- One of two lengthwise members of a floor-cleaning robot's frame. 600 a year.
- Datum: the frame's front end, distances rearward.
- Four 40 mm square cross members meet its inner face, centred at 20, 280, 780 and 995 mm. The frame ends flush with the last one, at 1,015 mm.
- A 4 mm floor plate lies on top, and the rear wheel's hanger joins at 780 mm.
- M6 screws enter on its centreline: from below at about 74, 360, 530 and 929 mm for body panels, from above at 494 and 556 mm for a removable post.
- Load: half of a 395 kg machine, doubled for bumps, is 3.9 kN. Take it at the middle of the 615 mm between the wheels.
- Wet floors and detergent.

A 3.9 kN load in the middle of 615 mm bends the rail with 596 N m. I take 40 x 40 x 3 mm square tube in S235, which matches the cross members' height, so the floor plate lies flat over all of them. Its section modulus is about 4.7 cm³, and about 4.0 cm³ at a screw hole. That gives 149 MPa against a yield of 235.

The tube is sawn square to 1,015 mm, flush with the first and last cross members. Nothing else needs shaping, so it suits welding straight from the saw.

A 3 mm wall holds only three turns of an M6 thread, and nobody can reach a nut inside. The six screw points are therefore 9 mm holes for blind rivet nuts, four below and two above. Powder coat after welding keeps the water off the outside. It hardly reaches inside the tube, and through open ends water and detergent would rust the bare bore. I therefore close each end with a push-in plastic plug for 40 x 40 x 3 mm tube. The plugs go in after coating, because the oven would soften them.

CAD program (OpenSCAD, mm):

```openscad
// Side rail. It lies along x, which points rearward; x = 0 is at the rear wheel's axle, 780 behind the frame's front end.

$fn = 96;

RAIL = 40;  // box section
TUBE_WALL = 3;
TUBE_R = 5;
WALL = 4;  // depth of the nut holes
CROSS_X = [-760, -500, 0, 215];
POST_X = [-735, -255, 215];
FOOT_HOLES = 62;
RIVET_NUT_HOLE = 9;  // M6
BRACKET_NUT_X = [-705.44, -420, -250, 148.47];  // side brackets, under the rail
eps = 0.1;

module rounded_square(size, radius) {
    offset(r = radius)
        square(size - 2 * radius, center = true);
}

// Square tube from the origin along x.
module box_tube(size, length, wall = TUBE_WALL, radius = TUBE_R) {
    rotate([90, 0, 90])
        linear_extrude(height = length)
            difference() {
                rounded_square(size, radius);
                rounded_square(size - 2 * wall, radius - wall);
            }
}

// The holes for the rivet nuts.
module nut_holes() {
    for (x = BRACKET_NUT_X)
        translate([x, 0, -RAIL / 2 - eps])
            cylinder(d = RIVET_NUT_HOLE, h = WALL + eps);

    // post feet, on top of the rail
    for (s = [-1, 1])
        translate([POST_X[1] + s * FOOT_HOLES / 2, 0, RAIL / 2 - WALL])
            cylinder(d = RIVET_NUT_HOLE, h = WALL + eps);
}

difference() {
    translate([CROSS_X[0] - RAIL / 2, 0, 0])
        box_tube(RAIL, CROSS_X[3] - CROSS_X[0] + RAIL);  // a bought plug closes each end after coating; it is not drawn
    nut_holes();
}
```
